This part spaces the rollers of a miniature linear guide in a gripper. One cage serves one side of one jaw; 4,000 are needed a year.

- Rollers: 1.5 mm diameter, 2.5 mm long, in two rows, one on each flank of a 90 degree steel ridge. A roller's middle lies 1.55 mm along the flank from the apex.
- The jaw's groove runs parallel to the ridge, 1.5 mm off its flanks.
- The channel wall stands 2.4 mm behind the apex.
- The groove is 30.1 mm long between closed ends. The jaw travels 12.7 mm and the cage half of that.
- As many rollers as will fit, since they share a tilting couple of 9.8 N m.
- Rollers must stay in the cage while the jaw is handled and fitted.
- Grease, up to 100 °C. The cage carries no load.

The cage moves 6.35 mm relative to the jaw, so it may be at most 30.1 - 6.35 = 23.75 mm long. I make it 22.6 mm. Eight rollers at 2.7 mm pitch fit in each row, with 1.1 mm of plastic between windows.

It is an angled strip 1 mm thick, which leaves 0.25 mm to the steel on both faces, and it stops 0.2 mm short of the channel wall.

Each window is 1.6 mm wide, with a pair of lips 0.5 mm long on both faces. The lips stand 1.45 mm apart, so a 1.5 mm roller snaps past them and stays in, then turns with 0.035 mm to spare at the lips' inner edges.

Sixteen lipped windows in 4,000 cages a year call for moulding. PA6-GF30 stands the heat and grease, and still gives enough for the snap. A straight-pull mould will do, its halves passing each other in the windows to form the backs of the lips.

The part in build123d (millimetres):

```python
"""Roller cage. An angled strip with two rows of lipped windows; origin on the way's apex line."""

from math import cos, radians, sin
from build123d import *

WAY_H = 4.8
ROLLER_D, ROLLER_L, ROLLER_PITCH, ROLLERS = 1.5, 2.5, 2.7, 8
ROLLER_UP = 1.55  # from the way's apex along its flank to the roller's middle
CAGE_L, CAGE_T, CAGE_LEG, CAGE_PLAY, CAGE_GAP = 22.6, 1, 3.7, 0.2, 0.2
WINDOW_W, LIP_GAP, LIP_L, LIP_T = 1.6, 1.45, 0.5, 0.2  # one by one, the rollers snap in between lips, which keep them on both faces
BOTH = (1, -1)


def flank(up, off):
    """y, z from the way's apex of a point so far up its upper flank and so far off it."""
    return (up - off) * sin(radians(45)), (up + off) * cos(radians(45))


def roller_places():
    """The middles of one cage's rollers, from the way's apex, each with its axis along z."""
    y, z = flank(ROLLER_UP, ROLLER_D / 2)
    return [Location(((k - (ROLLERS - 1) / 2) * ROLLER_PITCH, y, s * z), (-45 * s, 0, 0)) for s in BOTH for k in range(ROLLERS)]


near, far, window = (ROLLER_D - CAGE_T) / 2, (ROLLER_D + CAGE_T) / 2, ROLLER_L + CAGE_PLAY
with BuildPart() as cage:
    with BuildSketch(Plane.YZ):
        Polygon(flank(-near, near), flank(CAGE_LEG, near), flank(CAGE_LEG, far), flank(-far, far), align=None)
        mirror(about=Plane.XZ)
        with Locations((WAY_H / 2 - CAGE_GAP, 0)):
            Rectangle(CAGE_LEG, 4 * CAGE_LEG, align=(Align.MIN, Align.CENTER), mode=Mode.SUBTRACT)
    extrude(amount=CAGE_L / 2, both=True)
    with Locations(*roller_places()):
        Box(LIP_GAP, ROLLER_D, window, mode=Mode.SUBTRACT)
        Box(WINDOW_W, CAGE_T - 2 * LIP_T, window, mode=Mode.SUBTRACT)
        with Locations(*[(0, 0, s * (window + LIP_L) / 4) for s in BOTH]):
            Box(WINDOW_W, ROLLER_D, (window - LIP_L) / 2, mode=Mode.SUBTRACT)

result = cage.part
```
